Inside the forearm tube of a welding robot, a slim drive shaft needs support just behind the wrist. The steel tube has a 76 mm seat, open at the front and 46 mm deep. Measured from the tube's front face, wrist gears reach back to 26 mm, and the shaft's ball bearing, 20 × 32 × 7 mm, stands at 37 to 44 mm. The shaft is 20 mm across just ahead of the bearing and 23 mm behind it. The pinion on its front end loads the bearing with about 0.4 kN at most. The support turns with the tube and can't be reached once the wrist is on. One is used per robot, 1,200 a year.

The gap between a 32 mm bearing and a 76 mm tube is filled by a plain ring, turned from aluminium bar. It weighs about 0.12 kg, against 0.36 kg in steel, and hangs out on the forearm. Aluminium also grows more than the steel tube when warm, so the press fit tightens.

The ring is 12 mm long and runs from 34 to 46 mm. That leaves 8 mm to the wrist gears. A 3 mm lip with a 28 mm bore stops the bearing at its outer ring and clears the 20 mm shaft.

The outside is 76.08 mm, a press fit that needs no screws. The bearing's seat is 32.04 mm, so the bearing slides in with retaining compound, and the seat closes on it as the ring is pressed into the tube. No press force goes through the balls.

The part in CadQuery (millimetres):

```python
"""Shaft carrier. Its bearing slides in, with retaining compound; the seat closes on the ring as the carrier is pressed into the tube.
z is measured back from the wrist's tilt axis; the tube's front face is at z = JOINT_X = 127."""

import cadquery as cq

LEAD = 0.5  # lead-in chamfer of seats and shaft ends
TIGHT = 0.02
PLAY = 0.04
BEARINGS = {"6804": (20, 32, 7)}
TUBE_SEAT = 76
JOINT_X = 127

seat = BEARINGS["6804"][1] + PLAY

carrier = (
    cq.Workplane("XY", origin=(0, 0, 161))
    .circle((TUBE_SEAT + 4 * TIGHT) / 2)
    .extrude(JOINT_X + 46 - 161)
    .faces(">Z")
    .workplane()
    .cboreHole(28, seat, JOINT_X + 46 - 164)
)

# a lead-in on every corner that stands out: all but the foot of the bearing's seat
carrier = (
    carrier.edges("%CIRCLE")
    .filter(lambda e: abs(e.radius() - seat / 2) > 0.01 or e.Center().z > 165)
    .chamfer(LEAD)
)

result = carrier
```
